- For each side of a gripper: hold a soft pad that rests on the load's top while the jaws close.
- Datum: the top face of the gripper's channel (z = 0), its middle (x = 0) and its long centre plane (y = 0).
- Channel: upright flank at y = 70, down to z = -48, with M5 threads at x = ±25, z = -26.
- Pad: 210 x 50 x 20 mm, centred at y = 72, its top at z = -152. Two M5 screws come up through it at x = ±70, y = 60 and need nuts above.
- Jaws slide between z = -62 and -98, out to y = 70, and come in to x = ±100.
- On one flank a valve begins at x = 70. It stands out 24 mm and reaches down to z = -45.
- Load: 120 N steady, with knocks of 400 N upward.
- 120 a year, painted.

The bracket has to leave a flat flank, pass outside moving jaws and come back under them. One strip of 4 mm S235 with three bends does that.

The upper tongue lies on the flank. It is only 100 mm wide, so it ends 20 mm short of the valve. Below the flank the sheet slopes outward, then drops with its inner face at y = 88, which leaves 18 mm beside the jaws. From z = -76 down it widens to 230 mm to back the pad's full length. The foot then turns inward to y = 40, and its underside is at z = -152.

The pad's centre lies right under the tongue's mid-plane, so an upward knock hardly bends the tongue. The lower wall is 18 mm off that line. It is weakest just above z = -76, where it is still 100 mm wide: 400 x 18 over 267 mm³ is 27 MPa.

Clearance holes of 5.5 mm take the M5 screws at both ends. Two spare M4 threads sit in the lower wall.

The model, in CadQuery:

```python
"""Pad bracket."""

import math
import cadquery as cq

CLEAR = {4: 4.5, 5: 5.5, 6: 6.6, 8: 9, 10: 11, 12: 13.5, 16: 17.5, 20: 24}
BEAM_W = 140
SPARE_APRON = (37, -88)
APRON_T, APRON_W, APRON_TONGUE, APRON_SHOULDER, APRON_SCREW = 4, 230, 100, -76, (25, -26)
APRON = [(72, -12), (72, -42), (90, -68), (90, -150), (40, -150)]
BUMPER_SCREW = (70, 60)
SPARE_THREAD = 4


def both_ways(angles):
    return [way * a for a in angles for way in (1, -1)]


def pierced(plane, origin, d, points):
    """Holes through one wall, each going down the plane's normal."""
    return cq.Workplane(plane, origin=origin).pushPoints(points).circle(d / 2).extrude(APRON_T)


BUMPER_SCREWS = [(x, BUMPER_SCREW[1]) for x in both_ways(BUMPER_SCREW[:1])]
BUMPER_Z = APRON[-1][1] - APRON_T / 2
APRON_HOLES = [(x, APRON_SCREW[1]) for x in both_ways(APRON_SCREW[:1])]
SPARE_HOLES = [(x, SPARE_APRON[1]) for x in both_ways(SPARE_APRON[:1])]

# The sheet's two sides, with mitred corners
half = APRON_T / 2
(top_y, top_z), (y1, z1), (y2, z2), (y3, z3), (end_y, end_z) = APRON
mitre = half * math.tan(math.atan2(y2 - y1, z1 - z2) / 2)
front = [(y1 + half, z1 + mitre), (y2 + half, z2 + mitre), (y3 + half, z3 - half)]
back = [(y1 - half, z1 - mitre), (y2 - half, z2 - mitre), (y3 - half, z3 + half)]

part = (
    cq.Workplane("YZ")
    .polyline(
        [(top_y + half, top_z), *front, (end_y, end_z - half)]
        + [(end_y, end_z + half), *reversed(back), (top_y - half, top_z)]
    )
    .close()
    .extrude(APRON_W / 2, both=True)
)

# Bends, concentric on both sides of the sheet
inside, outside = APRON_T, 2 * APRON_T
for corners, radii in (
    (front, (inside, outside, outside)),
    (back, (outside, inside, inside)),
):
    for (y, z), radius in zip(corners, radii):
        part = part.edges("|X").edges(cq.selectors.NearestToPointSelector((0, y, z))).fillet(radius)

# Shoulders beside the tongue
part = part.cut(
    cq.Workplane("XY", origin=(0, 0, APRON_SHOULDER))
    .pushPoints([(x, 0) for x in both_ways([(APRON_TONGUE + APRON_W) / 2])])
    .rect(APRON_W, APRON_W)
    .extrude(APRON_W)
)

part = (
    part.cut(pierced("XZ", (0, BEAM_W / 2 + APRON_T, 0), CLEAR[5], APRON_HOLES))
    .cut(pierced("XY", (0, 0, BUMPER_Z), CLEAR[5], BUMPER_SCREWS))
    .cut(pierced("XZ", (0, APRON[2][0] + APRON_T / 2, 0), SPARE_THREAD, SPARE_HOLES))
)

result = part
```
